Brackets climb the track in our feeder bowl, and some ride on others. We need something on the bowl's wall that pushes the riders inward off the file and lets a single layer through. A bracket is 40 mm long, 17 wide, 14 high lying flat and 17 on its side. Brackets climb lying across the track, one end at the wall.

Angles are anticlockwise from +x about the bowl's axis, heights from the bench. Feed is clockwise.

- Track: outer radius 197, 32 wide, falling outward at 7°. Its outer edge is 342.6 high at −24° and climbs 55 a turn.
- Bowl wall: 304 sheet, inner radius 197.1, rim at 374. From −77.5° onward a second wall continues it up to 396.
- The wall has two 4.5 mm holes, at −29.5° and −36.5°, 370 high.

The bowl shakes at 95 Hz for whole shifts, so nothing may resonate there. Yearly need: 120.

The lower edge follows the climbing track about 18.5 mm above it. A single bracket on its side, 17 mm high, passes; one that rides on another does not.

The first 55° lie flat against the wall. Then a tail of 70 mm radius curls in through 70° until its tip stands 32 to 34 mm from the wall. The bracket beneath reaches 40 mm from the wall, and a rider that lies along the track is pushed until its middle is 34 + 8.5 = 42.5 mm out, beyond the end of the bracket beneath, so it topples. With a sweep of 52° the tip would stand only 20 mm out and the rider's middle 20 + 8.5 = 28.5 mm, 11.5 mm short of toppling, and it would stay on. The tail's top is at 388 mm, above two flat brackets: 359 + 28 = 387 at its tip.

The tail is free over 86 mm. As a cantilever of 1.9 mm sheet it rings at about 0.16 × 0.0019 × 5,000 / 0.086² = 205 Hz, well above 95. One and a half times the length would bring it down to the drive's frequency.

It is laser cut from 304 and rolled to both radii. Two M4 screws hold it in place, and stitch welds fix it up to the bend.

CAD program (OpenSCAD, mm):

```openscad
// Wiper strip. Clears one layer of parts. Behind the rim wall its tail curls in and sweeps off those that ride on top.
// z = 0 lies at the screws' height, 370 above the bench.

$fn = 360;

SHEET = 1.9;
ROOT_GAP = 0.05;
CLEARANCE = 4.5;  // M4, ISO 273 medium
WALL_IN = 197.1;
FLOOR_Z = 275.5;
TRACK_R = WALL_IN - ROOT_GAP;
TRACK_PITCH = 55;
TRACK_BANK = 7;
TRACK_START = -100;
PICK_UP_START = -10;
PICK_UP_PITCH = 96;
PICK_UP_Z = FLOOR_Z - 0.3;
STRIP_ANGLES = [-24, -79];
STRIP_TOP = 378.5;
STRIP_SCREWS = [-29.5, -36.5];
STRIP_SCREW_Z = 370;
STRIP_TAIL_R = 70;
STRIP_TAIL_SWEEP = 70;  // brings a rider's middle past the end of the bracket beneath
STRIP_TAIL_TOP = 388;
STRIP_GAP = 18.5;
eps = 0.01;

function polar(r, angle, centre = [0, 0]) = centre + r * [cos(angle), sin(angle)];

function bearing(point) = atan2(point[1], point[0]);

STRIP_TAIL_CENTRE = polar(WALL_IN - STRIP_TAIL_R, STRIP_ANGLES[1]);
TRACK_Z = PICK_UP_Z + PICK_UP_PITCH * (PICK_UP_START - TRACK_START) / 360;

// Height of the track's face, which falls outward by its bank and runs clockwise.
function track_top(r, angle) =
    TRACK_Z + TRACK_PITCH * (TRACK_START - angle) / 360 + (TRACK_R - r) * tan(TRACK_BANK);

// The strip's lower edge above the track, from the screws' height.
function strip_low(p) = track_top(norm(p), bearing(p) - 360) + STRIP_GAP - STRIP_SCREW_Z;

// An upright plane that looks outward: x anticlockwise, y up.
module facing(angle, r = 0, z = 0, centre = [0, 0])
    translate(centre) rotate([0, 0, angle]) translate([r, 0, z]) rotate([90, 0, 90]) children();

// Part of a ring.
module sector(inner, outer, start, end, centre = [0, 0]) {
    n = ceil(abs(end - start) * $fn / 360);
    polygon(concat(
        [for (i = [0:n]) polar(outer, start + (end - start) * i / n, centre)],
        [for (i = [n:-1:0]) polar(inner, start + (end - start) * i / n, centre)]
    ));
}

// A rolled strip on edge, its lower edge cut to a slope; lap runs it on past its end.
module rolled(r, first, last, centre, top, lap = 0) {
    half = r * sin((first - last) / 2);
    low = strip_low(polar(r - SHEET, first, centre));
    high = strip_low(polar(r - SHEET, last, centre));
    slope = (high - low) / (2 * half);

    difference() {
        translate([0, 0, low - 1])
            linear_extrude(top - STRIP_SCREW_Z - low + 1)
                sector(r - SHEET, r, first, last - lap, centre);
        facing((first + last) / 2, r, 0, centre)
            linear_extrude(80, center = true)
                polygon([
                    [half + 1, low - slope],
                    [-half - 1, high + slope],
                    [-half - 1, low - 2],
                    [half + 1, low - 2]
                ]);
    }
}

start = STRIP_ANGLES[0];
bend = STRIP_ANGLES[1];
rise = STRIP_TAIL_TOP - STRIP_TOP;

difference() {
    union() {
        rolled(WALL_IN, start, bend, [0, 0], STRIP_TOP, lap = eps);

        // The tail, its upper corner cut off at the bend
        difference() {
            rolled(STRIP_TAIL_R, bend, bend - STRIP_TAIL_SWEEP, STRIP_TAIL_CENTRE, STRIP_TAIL_TOP);
            facing(bend, WALL_IN, STRIP_TOP - STRIP_SCREW_Z)
                linear_extrude(30, center = true)
                    polygon([[0, 0], [1, 0], [1, rise + 1], [-2 * (rise + 1), rise + 1]]);
        }
    }

    // Screw holes
    for (a = STRIP_SCREWS)
        facing(a, WALL_IN - 5)
            cylinder(d = CLEARANCE, h = 6, $fn = 96);
}
```
